A magnet rotor is built from two packs of thin sheets, locked together in the die as they are cut; this sheet begins each pack and must not lock to the pack before. The next sheet reaches into it with four round pegs, 2.02 mm across and 0.3 mm high, on a 39 mm circle, at 26.25 degrees from the shaft's groove and every 90 degrees on. The shaft measures 28.06 mm, with a groove 4 mm wide whose floor is 12.2 mm from the axis. Eight magnets with flat backs, 18.5 mm wide, lie 25 mm from the axis, the first turned 3.75 degrees from the groove. The rotor carries flux and 12 N m, and should have little inertia; 40,000 sheets a year.

What sets this sheet apart is its four holes: they go right through the 0.5 mm thickness, at 2 mm diameter. The following sheet's pegs grip in them, 0.02 mm tight, but the sheet has no pegs of its own, so the finished pack before it drops free.

It is stamped from M400-50A electrical steel in a progressive die. Eight flats, 50 mm across, seat the magnets. Low ridges between them, up to 55 mm diameter, keep each magnet in place sideways with 0.1 mm of play per side.

The 28 mm bore is pressed on the shaft, and a tab 3.9 mm wide and 1.5 mm high enters the groove to set the angle. With the tab 3.75 degrees from a pole, a pack turned over puts its magnets 7.5 degrees from the other's. Eight 4 mm holes, one under each pole, take out inertia and leave 3.5 mm of steel towards both bore and flat.

The model, in CadQuery:

```python
"""Rotor end lamination."""

import math
import cadquery as cq

SHEET_T = 0.5
INTERLOCK_D = 2
PUNCH_ROUND = 0.4
POLES, STAGGER = 8, 7.5
CORE_D = 55
CORE_FLATS = 50
CORE_SEAT_D = 28
TAB_W, TAB_H, TAB_PLAY = 4, 1.5, 0.1
LIGHTENING_PCD, LIGHTENING_HOLE = 39, 4  # one under each pole, for less inertia
CORE_INTERLOCKS = 4  # between those holes
MAGNET_W = 18.5
MAGNET_T = 3.5
MAGNET_PLAY = 0.2


def polar(radius, degrees):
    return radius * math.cos(math.radians(degrees)), radius * math.sin(math.radians(degrees))


CORE_INTERLOCK_PLACES = [polar(LIGHTENING_PCD / 2, STAGGER / 2 + 180 / POLES + 360 / CORE_INTERLOCKS * k) for k in range(CORE_INTERLOCKS)]


def rotor_section():
    """A seat for each magnet. The tab lies half the offset from a pole, so the rear pack is the same as the front one, turned over."""
    tab = (
        cq.Workplane("XY")
        .center(CORE_SEAT_D / 2, 0)
        .rect(2 * TAB_H, TAB_W - TAB_PLAY)
        .extrude(SHEET_T)
        .edges("|Z")
        .fillet(PUNCH_ROUND)
    )
    return (
        cq.Workplane("XY")
        .circle(CORE_D / 2)
        .circle(CORE_SEAT_D / 2)
        .extrude(SHEET_T)
        .polarArray(CORE_FLATS / 2 + MAGNET_T, STAGGER / 2, 360, POLES)
        .rect(2 * MAGNET_T, MAGNET_W + MAGNET_PLAY)
        .cutThruAll()
        .union(tab)
        .polarArray(LIGHTENING_PCD / 2, STAGGER / 2, 360, POLES)
        .circle(LIGHTENING_HOLE / 2)
        .cutThruAll()
    )


sheet = (
    rotor_section()
    .pushPoints(CORE_INTERLOCK_PLACES)
    .circle(INTERLOCK_D / 2)
    .cutThruAll()
)

result = sheet
```
